A toy robot's right elbow is a ball in two halves, front and back, and this is the back one. Measured from the ball's centre towards the body, the upper arm's stub has an 8 mm journal that ends at 5.6 mm, a 10 mm flange from there to 3.6 mm, and a 6 mm seat to 0.9 mm that carries an O-ring of 1.5 mm cord. Two tabs on the flange, 3.8 mm wide, point up and down to a radius of 5.9 mm and must limit the bend to 90°, forwards from straight down. The upper arm leaves a 19.8 mm round space. The front half's screw post, 4.6 mm across, reaches 1.2 mm into this half, 3.1 mm from the centre on the side away from the body. Below, the forearm has a slot 8.1 mm wide and 6.1 mm deep, and its inner roof lies 11.5 mm under the centre. The forearm ends 44 mm under the centre, and the rim of its collar bears on the ball 7.4 mm under the centre and 6.3 mm out. The forearm may be pulled with 90 N in any direction; 100,000 a year.

Friction, end stops and the forearm's hold all have to fit in a ball under 20 mm. I make it 19.4 mm across, in red ABS.

The side towards the body is solid, with the stub's shape sunk into it: 8.2 mm for the journal, 10.3 mm for the flange, and an 8.4 mm pocket that squeezes the O-ring from 1.5 to 1.2 mm. Recesses beside the flange let the tabs sweep 90° and then stop them. The outer side is hollow with a 1.4 mm wall, and holds the well for a 2.3 mm screw from behind, 3.1 mm from the centre.

Below, a neck 8 mm wide passes through the forearm's slot and ends in a foot 12.4 mm wide and 3.5 mm thick. With both halves closed, a 90 N pull downwards puts 45 N on each ledge, 1.1 mm out on a 6 × 3.5 mm root. That is 4 MPa. A sideways pull at the forearm's end sets the foot's thickness: the forearm tips on its collar's rim and drags on one ledge with 90 × 36.6 / 11.4 = 289 N, which is 26 MPa, and ABS yields near 40. A 1.6 mm foot would do for the downward pull, but would see 124 MPa in this one. This half alone would see 52 MPa, so I ask the front half's designer for the same 3.5 mm foot. The same pull bends the 8 mm stub with 90 × 44 = 3960 N mm, or 79 MPa, so I ask the upper arm's designer to mould the stub's half in nylon with 30% glass instead of ABS; it breaks only above 100 MPa, even when moist. A pull forwards or backwards turns the arm into line with it, as the shoulder's clutch slips at about 0.07 N m, and then only draws lengthwise. A sideways pull must still be tested.

The part in FreeCAD (millimetres):

```python
"""Right elbow back."""

import FreeCAD as App
import Part
from FreeCAD import Vector
from math import hypot, radians, tan

RIB = 1.4
DRAFT = 0.6
SMALL = {"clear": 2.6, "bore": 4.8, "post": 4.6, "floor": 1.4}
WELL_WALL = 1.2
SPIGOT = 1.2
RING_SQUEEZED = 1.2
ELBOW_D, ELBOW_SCREW = 19.4, 3.1
STUB = ((8, -5.6), (10, -3.6), (6, -0.9))  # journal, flange and O-ring seat: diameter, end
STUB_TAB = (3.8, 5.9)
ELBOW_NECK, ELBOW_FOOT = (8, 6), (-11.6, -15.1)  # the foot is thick enough for a sideways pull at the forearm's end

ORIGIN = Vector(0, 0, 0)
X_AXIS, Y_AXIS = Vector(1, 0, 0), Vector(0, 1, 0)


def rod(start, end, d, draft):
    """A round pin or hole on the screw's axis, d across at its start. With draft it narrows toward its end."""
    length = abs(end - start)
    return Part.makeCone(d / 2, d / 2 - length * tan(radians(draft)), length,
                         Vector(ELBOW_SCREW, start, 0), Vector(0, end - start, 0))


def turned_x(*profile):
    """A body of revolution about x, through (radius, x)."""
    points = [Vector(x, 0, -r) for r, x in profile]
    face = Part.Face(Part.makePolygon(points + points[:1]))
    return face.revolve(ORIGIN, X_AXIS, 360)


def well_bore():
    """What is hollow in a well: the socket that centres the post, the hole for the shank and the room for the head."""
    head = rod(SPIGOT + SMALL["floor"], 12, SMALL["bore"], -DRAFT)
    shank = Part.makeCylinder(SMALL["clear"] / 2, 12, Vector(ELBOW_SCREW, 0, 0), Y_AXIS)
    socket = rod(SPIGOT, 0, SMALL["post"] + 0.15, -3)
    return head.multiFuse([shank, socket])


def elbow_bore():
    """The room for the upper arm's stub: journal, flange with the sweep of its tabs, and the pocket that squeezes the O-ring."""
    (journal, x0), (flange, x1), (seat, x2) = STUB
    pocket, edge = seat / 2 + RING_SQUEEZED, STUB_TAB[0] / 2
    bore = turned_x((0, -12), (journal / 2 + 0.1, -12), (journal / 2 + 0.1, x0 - 0.12), (flange / 2 + 0.15, x0 - 0.1), (flange / 2 + 0.15, x1 + 0.1),
                    (pocket, x1 + 0.12), (pocket, x2 - 0.9), (seat / 2 + 0.1, x2 - 0.88), (seat / 2 + 0.1, x2 + 0.2), (0, x2 + 0.25))

    sweep = Part.makeCylinder(hypot(STUB_TAB[1], edge) + 0.15, x1 - x0 + 2, Vector(x0 - 1, 0, 0), X_AXIS)
    sweep = sweep.common(Part.makeBox(x1 - x0 + 2, 9 + edge, 9 + edge, Vector(x0 - 1, -edge, -9)))
    sections = []
    for y, inset in ((-edge, 0), (7, (7 + edge) * tan(radians(DRAFT)))):
        low, high, tall = x0 - 0.1 + inset, x1 + 0.1 - inset, 9 - inset
        sections.append(Part.makePolygon([Vector(low, y, -tall), Vector(high, y, -tall), Vector(high, y, tall),
                                          Vector(low, y, tall), Vector(low, y, -tall)]))
    sweep = sweep.common(Part.makeLoft(sections, True, True))
    return bore.fuse(sweep).fuse(sweep.rotated(ORIGIN, X_AXIS, 180))


def make_left_elbow_back():
    (wide, deep), (top, bottom) = ELBOW_NECK, ELBOW_FOOT
    part = Part.makeSphere(ELBOW_D / 2, ORIGIN, Y_AXIS, 0, 90, 360)
    # the foot that the forearm closes on
    neck = Part.makeBox(wide, deep / 2, -8 - top, Vector(-wide / 2, 0, top))
    foot = Part.makeBox(wide + 4.4, deep / 2, top - bottom, Vector(-wide / 2 - 2.2, 0, bottom))
    part = part.multiFuse([neck, foot]).removeSplitter()

    room = Part.makeSphere(ELBOW_D / 2 - RIB, ORIGIN, Y_AXIS)
    room = room.common(turned_x((0, STUB[2][1] + 2), (12, STUB[2][1] + 2.2), (12, 12), (0, 12)))
    part = part.cut(room).cut(elbow_bore())

    # the boss that takes the screw's head, cut off where it runs into the wall
    well = rod(0, 12, SMALL["bore"] + 2 * WELL_WALL, -DRAFT)
    well = well.common(Part.makeSphere((ELBOW_D - RIB) / 2, ORIGIN, X_AXIS))
    part = part.fuse(well).removeSplitter()
    return part.cut(well_bore()).removeSplitter()


piece = make_left_elbow_back()

result = piece.mirror(ORIGIN, X_AXIS)
Part.show(result)
```
